This piece closes the front of a benchtop screwdriving machine's base and carries the operator's controls. x runs from its middle, y back from its front face, z up from the bench.

- End covers lie at x ±310 and hold this piece to the base's sides, which begin at y 45. Their M3 holes for this piece are at (y, z) 40.5, 119; 6.5, 83; 6.5, 59.5; and 22, 28.5. Two more, at 51, 91 and 51, 56, are for the sides.
- The deck's front edge is at y 45 and its top at z 125, which should run on flush. The floor plate lies below z 24.
- Controls face up and toward a seated operator: five 19 mm buttons at x -102, -45, 0, 45 and 102; a 22 mm stop button at x 256; a keypad at x -199.5 with a 136 x 45 mm bezel and a 128 x 30 mm opening, whose catches grip a 3 mm wall.
- Cables reach the controls from behind.
- An M4 earth terminal sits inside, at x 170.
- 300 a year.

One constant section 620 mm long, 300 times a year, suits an extrusion in 6063. Only the openings and threads are then machined.

The upper front slopes at 45 degrees from z 87 to 125. That face is 54 mm long, so the 45 mm bezel fits with about 3 mm or more to spare on each side. Its wall is 3 mm, as the keypad's catches need. The front wall below is 4 mm.

The section stays open at the back, between z 28 and 114.5, for cables and hands. Four thick places in it lie where the end covers have their holes, so the M3 threads go straight into the sawn ends and no brackets are needed.

The earth screw has a blind thread in one of these thick places. It is 11 mm deep there and the hole ends after 8, so nothing shows in front. The button holes are 19.2 mm and the stop's is 22.3 mm. The foot of the section is set back 16 mm.

CAD program (FreeCAD, mm):

```python
"""Front profile."""

import math
import FreeCAD as App
import Part
from FreeCAD import Vector

RIGHT = Vector(1, 0, 0)
BACK = Vector(0, 1, 0)
SIDES = (-1, 1)
PITCH = {3: 0.5, 4: 0.7, 5: 0.8, 6: 1.0, 8: 1.25}

HALF_WIDTH = 310
BASE_BOTTOM = 24
DECK_TOP = 125
DECK_FRONT = 45
TRIM_SHEET = 1.5
SLOPE_RUN, PLINTH = 38, 16
FRONT_FACE = [(SLOPE_RUN, DECK_TOP, 1), (0, DECK_TOP - SLOPE_RUN, 1), (0, 58, 1), (PLINTH, 42, 1), (PLINTH, BASE_BOTTOM, 1)]
FRONT_SECTION = [(DECK_FRONT, DECK_TOP, 0.5), *FRONT_FACE, (DECK_FRONT, BASE_BOTTOM, 0.5), (DECK_FRONT, 28, 0.5), (27, 28, 1), (27, 33, 2), (20, 33, 1), (20, 44, 2),
                 (11, 53, 2), (11, 64, 2), (4, 64, 1), (4, 79, 1), (11, 79, 2), (11, 86, 1), (7.5, 90.25, 1), (35, 117.75, 1), (38, 114.5, 1), (DECK_FRONT, 114.5, 1)]
SLOPE = App.Placement(Vector(0, SLOPE_RUN / 2, DECK_TOP - SLOPE_RUN / 2), App.Rotation(RIGHT, 45))
SLOPE_WALL = 3
BUTTON_PLACES, BUTTON_HOLE = (-102, -45, 0, 45, 102), 19
STOP_PLACE, STOP_HOLE = 256, 22
KEYPAD = SLOPE * App.Placement(Vector(-199.5, -1, 0), App.Rotation())
KEYPAD_HOLE = (128, 30)
FRONT_BOND = Vector(170, 11, 58.7)
END_CAP_SCREWS = [(40.5, 119), (6.5, 83), (6.5, 59.5), (22, 28.5)]


def outline(corners):
    """A face through corners (point, radius)."""
    points, runs = [c[0] for c in corners], []
    for k, (here, radius) in enumerate(corners):
        before = (points[k - 1] - here).normalize()
        after = (points[(k + 1) % len(points)] - here).normalize()
        half = before.getAngle(after) / 2
        reach = radius / math.tan(half)
        middle = (before + after).normalize() * (radius / math.sin(half) - radius)
        runs.append([here + before * reach, here + middle, here + after * reach])
    edges = []
    for run, following in zip(runs, runs[1:] + runs[:1]):
        edges.append(Part.Arc(*run).toShape())
        edges.append(Part.LineSegment(run[-1], following[0]).toShape())
    return Part.Face(Part.Wire(edges))


def slope_hole(x, d):
    """A cylinder through the sloping wall."""
    base = SLOPE.multVec(Vector(x, 0, -SLOPE_WALL - 1))
    return Part.makeCylinder(d / 2, SLOPE_WALL + 2, base, Vector(0, -1, 1))


def tapped(seat, way, d, length):
    """A blind thread for a screw, with its run-out and tap drill; way points toward the head."""
    pitch = PITCH[d]
    depth = length + math.ceil(3 * pitch) / 2
    drill = round(d - pitch + 0.01, 1)
    drill_depth = depth + math.ceil(3.2 * pitch) / 2
    return [Part.makeCylinder(d / 2, depth, seat, way * -1),
            Part.makeCylinder(drill / 2, drill_depth, seat, way * -1)]


section = outline([(Vector(-HALF_WIDTH, y, z), radius) for y, z, radius in FRONT_SECTION])
part = section.extrude(RIGHT * (2 * HALF_WIDTH))

cuts = [slope_hole(x, BUTTON_HOLE + 0.2) for x in BUTTON_PLACES]
cuts.append(slope_hole(STOP_PLACE, STOP_HOLE + 0.3))

u, v = KEYPAD_HOLE[0] / 2, KEYPAD_HOLE[1] / 2
keypad = outline([(Vector(x, y, -SLOPE_WALL - 1), 3.5) for x, y in ((-u, -v), (u, -v), (u, v), (-u, v))])
keypad = keypad.extrude(Vector(0, 0, SLOPE_WALL + 2))
cuts.append(keypad.transformed(KEYPAD.toMatrix()))

for s in SIDES:
    for y, z in END_CAP_SCREWS:
        cuts += tapped(Vector(s * (HALF_WIDTH + TRIM_SHEET), y, z), RIGHT * s, 3, 8)
cuts += tapped(FRONT_BOND + BACK, BACK, 4, 6)

for tool in cuts:
    part = part.cut(tool)

result = part.removeSplitter()
Part.show(result)
```
